This stationary part passes a tightening spindle's reaction, 200 N m both ways, from gear case to mounting flange and measures it. Four shear gauges in a full bridge should give about 1 mV/V. Zero is the gear case joint; forward is positive.
- Gear case: open end of a 52-tooth, module 1 ring gear with 25° pressure angle; two M5 screws at radius 34.5, each in line with a tooth of the ring. Angles count from one of these screws, anticlockwise as seen from the front.
- Spindle: 20 mm across, turning inside. Bearing 6804 (32 mm outside) at 8 to 15 mm; a second one's outer ring rests at 54.5 mm.
- Mounting flange: joint at 51 mm, 52 mm skirt bore 2.5 mm long. Two crossing slots at ±30°, 8 mm wide, 3.8 mm deep, 50.6 mm long. Six M4 screws at radius 22.
- Cover between 15 and 51 mm: bore 56.5 mm, then 55 mm from 44 mm on; it must seal and carry no torque. A 2 mm peg enters at 21.5 mm, at −48°.

Oil mist; 400 a year.

The signal sizes the tube. At 30 mm outside and 26 mm inside, 200 N m gives 87 MPa in shear. That is a strain of 87 / 80,000 / 2 = 0.00054 at the gauges, or 1.1 mV/V. The spindle keeps 3 mm of clearance. Pre-hardened 42CrMo4 stays elastic at this stress and needs no heat treatment after turning. Tube, bore and front register come from one chucking.

Screw friction would slip and spoil the reading, so torque passes by form. At the rear a 4 mm spigot has 26 teeth, one for every second gap of the ring gear, which also centre the joint. In front four dogs, 7.95 mm wide and 3.5 mm high, fill the slots, with each flank held to 0.012 mm.

The tube lies between 24 and 40 mm, with 2.5 mm fillets. A groove for an O-ring on each side of it seals the cover. The peg's hole is behind the tube, so the cover is held at one end only.

CAD program (build123d, mm):

```python
"""Transducer body."""

import functools
import math
from itertools import accumulate
from build123d import *

FIT = 0.05
EDGE = 0.4
PITCH = {2: 0.4, 2.5: 0.45, 3: 0.5, 4: 0.7, 5: 0.8, 6: 1, 8: 1.25, 12: 1.5}
CAP_L, GASKET_T, BRACKET_L, FRAME_L, MOTOR_FLANGE_L, ADAPTER_L = 26, 1, 8, 128, 11, 25
REAR_CASE_L, FRONT_CASE_L, SENSOR_FLANGE_L, COVER_ROOM, MOUNT_L, NOSE_L = 62, 57, 15, 36, 15, 37
Z_GASKET, Z_BRACKET, Z_FRAME, Z_MOTOR_FLANGE, Z_ADAPTER, Z_REAR_CASE, Z_FRONT_CASE, Z_SENSOR, Z_COVER, Z_MOUNT, Z_NOSE, Z_TIP = accumulate(
    [CAP_L, GASKET_T, BRACKET_L, FRAME_L, MOTOR_FLANGE_L, ADAPTER_L, REAR_CASE_L, FRONT_CASE_L, SENSOR_FLANGE_L, COVER_ROOM, MOUNT_L, NOSE_L])
B6804 = (20, 32, 7, 23.8)
FACE_DOG_H = 3.5
CASE_PILOT = 55
FLANGE_D = 63
EAR_D = 15
EAR_R = 32
BOLT_R = 34.5
FLANGE_CORE = CASE_PILOT + 2
M4_TAP = 7.2
LARGE_RING = (1, 52)
PRESSURE_ANGLE = 25
TUBE_D, TUBE_BORE, TUBE_FROM, TUBE_TO, TUBE_BLEND = 30, 26, 24, 40, 2.5
COVER_BORE, COVER_LAND_BORE = 56.5, 55  # the cover's holes lie in its wide bore: they clear the front O-ring, and stop short of the rear one
SENSOR_L = SENSOR_FLANGE_L + COVER_ROOM
SENSOR_END = SENSOR_L + FACE_DOG_H
COVER_SEAT_D, COLLAR_D = COVER_BORE - 0.1, COVER_LAND_BORE - 0.4  # the cover is fast behind and floats in front, so it carries no torque
CLUTCH_D, CLUTCH_FOOT_D, CLUTCH_L, CLUTCH_PLAY, CLUTCH_TEETH = 53.8, 50, 4, 0.04, LARGE_RING[1] // 2
FACE_DOG_W, FACE_DOG_SPAN, FACE_DOG_R, FACE_DOG_CORE, FACE_DOG_PLAY, FACE_DOG_ANGLES = 8, 50, 2.2, 31.5, FIT, (30, -30)
SKIRT_BORE, SKIRT_L, SKIRT_GAP = 52, 2.5, 0.2  # the mounting flange's skirt sits on the collar's spigot, and sets the spindle's bearings in line
COLLAR_SPIGOT_D = SKIRT_BORE - FIT
SENSOR_OUT = [(-CLUTCH_L, CLUTCH_D), (0, FLANGE_CORE + 1), (SENSOR_FLANGE_L, COVER_SEAT_D), (TUBE_FROM, TUBE_D), (TUBE_TO, COLLAR_D),
              (SENSOR_L - SKIRT_L - SKIRT_GAP, COLLAR_SPIGOT_D), (SENSOR_L, 0)]
SENSOR_IN = [(-CLUTCH_L, 44), (SENSOR_FLANGE_L - B6804[2] - 0.5, B6804[1]), (SENSOR_FLANGE_L, TUBE_BORE), (SENSOR_END, 0)]
ORING_GROOVE_W = 2
ORING_GLAND = 1.25
ORINGS = [(18, COVER_BORE - 2 * ORING_GLAND), (46, COVER_LAND_BORE - 2 * ORING_GLAND)]  # station and bore
COLLAR_SCREW_R, COLLAR_SCREW_ANGLES = 22, (0, 60, 120, 180, 240, 300)
COVER_L = COVER_ROOM - 0.4
BOX_ANGLE = -48
Z_COVER_REAR = Z_COVER + (COVER_ROOM - COVER_L) / 2
COVER_SCREW_Z = 6.3
DOG_HOLE = 2.1
DOG_HOLE_DEPTH = 2
Z_DOG = Z_COVER_REAR + COVER_SCREW_Z
DOWN = (Align.CENTER, Align.CENTER, Align.MAX)


def polar(r, angle):
    return r * math.cos(math.radians(angle)), r * math.sin(math.radians(angle))


def ring_of(r, angles=(0, 180)):
    return [polar(r, a) for a in angles]


def facing(z, way=1):
    """A face at z that looks forward, or back; points keep their x and y."""
    return lambda points: Locations(*[Plane((x, y, z), z_dir=(0, 0, way)) for x, y in points])


def contour(steps, inside=False, lead=45):
    """The (r, z) corners of a turned outline, with a chamfer on every edge that stands out."""
    out = -1 if inside else 1
    radii = [None] + [d / 2 for _, d in steps[:-1]] + [None]
    points = []
    for (z, _), before, after in zip(steps, radii, radii[1:]):
        rise = 9 if before is None else -9 if after is None else out * (after - before)
        c = min(EDGE, abs(rise) / 2)
        run = c / math.tan(math.radians(lead))
        if rise > 0:
            points += [(before, z)] * (before is not None) + [(after - out * c, z), (after, z + run)]
        else:
            points += [(before, z - run), (before - out * c, z)] + [(after, z)] * (after is not None)
    return points


def half_section(outside, inside=None):
    bore = contour(inside, True) if inside else [(0, outside[0][0]), (0, outside[-1][0])]
    return Face(Wire.make_polygon([(r, 0, z) for r, z in contour(outside) + bore[::-1]]))


def bore_section(inside, lead=45):
    return Face(Wire.make_polygon([(r, 0, z) for r, z in [(0, inside[0][0]), *contour(inside, True, lead), (0, inside[-1][0])]]))


def half_tooth(gear, thin, r):
    """The angle from the middle of a tooth to its flank at radius r."""
    alpha, pitch_r = math.radians(PRESSURE_ANGLE), gear[0] * gear[1] / 2
    roll = math.acos(min(pitch_r * math.cos(alpha) / r, 1))
    return math.degrees((math.pi * gear[0] / 2 - thin) / (2 * pitch_r) + math.tan(alpha) - alpha - math.tan(roll) + roll)


def clutch_gap():
    """Flank, round root and flank of the first gap in the transducer's toothed spigot."""
    (m, count), step = LARGE_RING, 360 / LARGE_RING[1]
    radii = (CLUTCH_D / 2 + EDGE, m * count / 2, CLUTCH_FOOT_D / 2)
    down, up = ([polar(r, 1.5 * step + side * (step - half_tooth(LARGE_RING, CLUTCH_PLAY, r))) for r in radii[::side]] for side in (1, -1))
    flank = Edge.make_three_point_arc(*down)
    return [flank, Edge.make_tangent_arc(down[-1], flank % 1, up[0]), Edge.make_three_point_arc(*up)]


def face_dogs():
    with BuildSketch() as outline:
        Circle(FACE_DOG_CORE / 2)
        for angle in FACE_DOG_ANGLES:
            Rectangle(FACE_DOG_SPAN, FACE_DOG_W - FACE_DOG_PLAY, rotation=angle)
        fillet(outline.vertices(), FACE_DOG_R)
    return outline.sketch


@functools.cache
def eared_outline():
    touch = math.degrees(math.acos((FLANGE_D - EAR_D) / 2 / EAR_R))
    (bx, by), (ex, ey) = polar(FLANGE_D / 2, touch), polar(EAR_D / 2, touch)
    with BuildSketch() as outline:
        with BuildLine():
            ThreePointArc((-bx, by), (0, FLANGE_D / 2), (bx, by))
            ThreePointArc((-bx, -by), (0, -FLANGE_D / 2), (bx, -by))
            for side in (1, -1):
                ThreePointArc((side * (EAR_R + ex), ey), (side * (EAR_R + EAR_D / 2), 0), (side * (EAR_R + ex), -ey))
                Line((side * bx, by), (side * (EAR_R + ex), ey))
                Line((side * bx, -by), (side * (EAR_R + ex), -ey))
        make_face()
    return outline.sketch


def round_edges(piece, d):
    """The circles of that diameter, from the rear."""
    return piece.edges().filter_by(GeomType.CIRCLE).filter_by(lambda edge: abs(edge.radius - d / 2) < 0.001).sort_by(Axis.Z)


def pilot_depth(size, thread):
    return thread + 2 * PITCH[size]


def blind_hole(size, depth, drill, deep):
    section = [(0, 0), (size, 0), (size, depth), (drill, depth), (drill, deep), (0, deep + drill / 2 * math.tan(math.radians(20)))]
    return Solid.revolve(Face(Wire.make_polygon([(across / 2, 0, -down) for across, down in section])), 360, Axis.Z)


def tapped(size, thread):
    """A blind tapped hole along -z: thread, pilot hole and the drill's point."""
    return blind_hole(size, thread, size - PITCH[size], pilot_depth(size, thread))


def side_face(angle, r, z):
    """A plane that looks outward from the axis, its x across and its y along the axis."""
    return Plane((*polar(r, angle), z), x_dir=(*polar(1, angle + 90), 0), z_dir=(*polar(1, angle), 0))


with BuildPart() as body:
    extrude(eared_outline(), SENSOR_FLANGE_L, dir=(0, 0, 1))
    Hole(FLANGE_CORE / 2)
    revolve(half_section(SENSOR_OUT))
    fillet(round_edges(body, TUBE_D), TUBE_BLEND)
    extrude(Pos(Z=SENSOR_L) * face_dogs(), FACE_DOG_H)
    chamfer(body.edges().group_by(Axis.Z)[-1], EDGE)
    revolve(bore_section(SENSOR_IN), mode=Mode.SUBTRACT)
    with BuildSketch(Plane.XZ):
        with Locations([(bore / 2, z) for z, bore in ORINGS]):
            Rectangle(2, ORING_GROOVE_W, align=(Align.MIN, Align.CENTER))
    revolve(mode=Mode.SUBTRACT)
    with BuildSketch(), PolarLocations(0, CLUTCH_TEETH):
        add(Face(Wire(clutch_gap()).close()))
    extrude(amount=CLUTCH_L, dir=(0, 0, -1), mode=Mode.SUBTRACT)
    with Locations(ring_of(BOLT_R)):
        Hole(5 / 2)
    with facing(SENSOR_L)(ring_of(COLLAR_SCREW_R, COLLAR_SCREW_ANGLES)):
        add(tapped(4, M4_TAP), mode=Mode.SUBTRACT)
    with Locations(side_face(BOX_ANGLE, COVER_SEAT_D / 2, Z_DOG - Z_SENSOR)):
        Cylinder(DOG_HOLE / 2, DOG_HOLE_DEPTH, align=DOWN, mode=Mode.SUBTRACT)

result = body.part
```
